- One of two plates that hold a pitch servo and a roll servo together in a robot's hip or ankle. Datum: where their axes cross; "along" runs toward the servos' tails.
- Pitch servo: side face 17 mm from the middle; M2.5 tab holes 12.5 mm ahead and behind, 11 and 31 mm along. Its leads leave through a 15 mm wide bay from 21 mm along. On its axis a 10 mm hub or an 11 mm idler foot stands out of the side face, and on the hub a 22 mm horn turns, its screws' tips 19.5 mm from the middle.
- Roll servo: rear face 50.5 mm behind; tab holes on this side 12.5 mm from the middle, 11 and 31 mm along.
- In front, an idler stands on this plate, 23 mm ahead on the roll axis. The partner plate's flange lies behind, with M3 nuts on the axis and 27 mm along.
- A thigh swung 30° back brings a step in its side past a point 43 mm behind and about 33 mm along.
- Either servo may stall at 2.83 N m. 48 a year.

The plate has to touch a side, a rear face and a front face, so it is a folded web with a flange at each end. Four tab screws on a 25 × 20 mm pattern take the stalled torque with 2830 / (4 × 16) = 44 N each. That is light work for 1.5 mm aluminium 5052-H32.

The front flange crosses the middle and lies on the partner's flange, so the idler stands on two sheets. It runs 9 mm past the roll axis in a rounded nose, which gives the idler a seat all round.

A 15 mm notch leaves the servo's lead bay open. An arc 2 mm deep in the web's edge, 43 mm behind, makes room for the thigh's step. The web also has a 21 × 14 mm window, and a 12 mm lip is folded over at the front flange's end.

It is laser cut with three folds. Holes close to a fold are drilled afterwards, because bending would pull them out of round.

CAD program (CadQuery, mm):

```python
"""Outer coupling."""

from math import sqrt
import cadquery as cq

thin = 1.5
corner_r = 2
through = 150
m25_hole = 2.7
m3_hole = 3.2
servo_face = 17
lug_rows = (11, 31)
lug_half = 12.5
bay_start = 21
bay_half = 7.5
block_half = servo_face + thin
block_front, block_low, block_top = 23, 6.5, 34
roll_servo_y = 33.5
block_screw_z, block_lip_half, block_lip_l = 27, 12.5, 12
coupling_relief_y, coupling_relief_r, coupling_relief_depth = 43, 6, 2  # room for the joggle of a thigh that swings fully back
coupling_window = (20, 41, 13, 27, 4)

lug_spots = [(across, row) for row in lug_rows for across in (-lug_half, lug_half)]

# Half of a crossed block: a web on the pitch servo, a flange on the roll servo, and one across the front.
back, reach, nose_r = roll_servo_y + block_half, block_half - 2 * thin - 0.5, 9
plate = (
    cq.Workplane("XY", origin=(0, 0, block_low))
    .polyline([
        (-reach, -block_front),
        (block_half, -block_front),
        (block_half, back),
        (lug_half - 4, back),
        (lug_half - 4, back - thin),
        (servo_face, back - thin),
        (servo_face, thin - block_front),
        (-reach, thin - block_front),
    ])
    .close()
    .extrude(block_top - block_low)
    .edges("|Z and >>X[-2]").fillet(thin)
    .edges("|Z and >X").fillet(2 * thin)
)

bay = (
    cq.Workplane("YZ")
    .moveTo(0, (bay_start + block_top) / 2)
    .rect(2 * bay_half, block_top - bay_start)
    .extrude(through)
    .edges("|X and <Z").fillet(3)
)
plate = plate.cut(bay)

# The sharp outer corners of the sheet's outline.
plate = plate.edges("<Z or >Z").filter(lambda e: e.Length() < thin + 0.1).fillet(corner_r)

# The nose: a round end whose flanks run tangentially up to the front flange.
nose_x = nose_r + 3
span2 = nose_x**2 + block_low**2
flank = nose_r * sqrt(span2 - nose_r**2)
touch_x = (nose_r**2 * nose_x + flank * block_low) / span2
touch_z = (nose_r**2 * block_low - flank * nose_x) / span2
nose = (
    cq.Workplane("XZ", origin=(0, thin - block_front, 0))
    .moveTo(-nose_x, block_low)
    .lineTo(-touch_x, touch_z)
    .threePointArc((0, -nose_r), (touch_x, touch_z))
    .lineTo(nose_x, block_low)
    .close()
    .extrude(thin)
)
plate = plate.union(nose)

y0, y1, z0, z1, window_r = coupling_window
window = (
    cq.Workplane("YZ")
    .moveTo((y0 + y1) / 2, (z0 + z1) / 2)
    .rect(y1 - y0, z1 - z0)
    .extrude(through)
    .edges("|X").fillet(window_r)
)
relief = (
    cq.Workplane("YZ")
    .moveTo(coupling_relief_y, block_top + coupling_relief_r - coupling_relief_depth)
    .circle(coupling_relief_r)
    .extrude(through)
)
web_holes = (
    cq.Workplane("YZ", origin=(block_half, 0, 0))
    .pushPoints(lug_spots)
    .circle(m25_hole / 2)
    .extrude(-thin)
)
flange_holes = (
    cq.Workplane("XZ", origin=(0, back, 0))
    .pushPoints([(lug_half, row) for row in lug_rows])
    .circle(m25_hole / 2)
    .extrude(thin)
)
plate = plate.cut(window).cut(relief).cut(web_holes).cut(flange_holes)

lip_z = block_top + 2 * thin
lip = (
    cq.Workplane("YZ", origin=(-block_lip_half, 0, 0))
    .polyline([
        (block_lip_l - block_front, lip_z),
        (-block_front, lip_z),
        (-block_front, block_screw_z),
        (thin - block_front, block_screw_z),
        (thin - block_front, lip_z - thin),
        (block_lip_l - block_front, lip_z - thin),
    ])
    .close()
    .extrude(2 * block_lip_half)
    .edges(cq.selectors.NearestToPointSelector((0, thin - block_front, lip_z - thin))).fillet(thin)
    .edges("|X and <Y and >Z").fillet(2 * thin)
    .edges("(|Z and >Y) or (|Y and <Z)").fillet(corner_r)
)

screw_holes = (
    cq.Workplane("XZ")
    .pushPoints([(0, 0), (0, block_screw_z)])
    .circle(m3_hole / 2)
    .extrude(through, both=True)
)

result = plate.union(lip).cut(screw_holes)
```
